- Rear wall of a small hopper for loose metal or plastic parts, and the wall by which the hopper hangs on its legs.
- Datum: middle of the hopper's lower edge, z up.
- Side walls: two sheets that end against this wall's front face. Each leans outward by 19.4°. Their outer faces start 52.4 mm from the middle at z = 0 and end at about z = 125.
- Legs: two steel strips, 40 mm wide, flat against the rear face, centred at x = ±58 and reaching up to z = 110.
- A clip-on trim 180 mm long covers the top edge.
- Load: 6 kg of parts and about 1.5 kg of hopper, centred 75 mm in front of the wall.
- Parts slide and rub on it all day; nothing may flake into them.
- One a machine, 120 a year.

Rubbing parts would wear through paint, so the wall is bare 304 stainless sheet, laser cut and tumbled to take off the burr. It has no bends and no holes.

Its outline follows the leaning side walls but stands about 1.5 mm outside them: 108 mm wide at the foot, 196 mm at the top, 125 mm high. That ledge takes a weld from outside and leaves the inside smooth. The top edge is long enough for the 180 mm trim.

The hopper hangs forward of its legs, with 75 N x 75 mm = 5.6 N m. Spread over the 110 mm of leg behind the wall, that is a push and a pull of about 51 N. The side walls stiffen the sheet close to the legs, so 1.5 mm is enough, and it still welds without much distortion.

The model, in CadQuery:

```python
"""Hopper back, drawn flat: y is the brief's z, and the sheet runs from its rear face on z = 0 forward to its front face."""

import cadquery as cq

SKIN = 1.5  # sheet
HOPPER_TOP = 196
HOPPER_FOOT = 108
HOPPER_H = 125

result = (
    cq.Workplane("XY")
    .polyline([(-HOPPER_FOOT / 2, 0), (HOPPER_FOOT / 2, 0), (HOPPER_TOP / 2, HOPPER_H), (-HOPPER_TOP / 2, HOPPER_H)])
    .close()
    .extrude(SKIN)
)
```
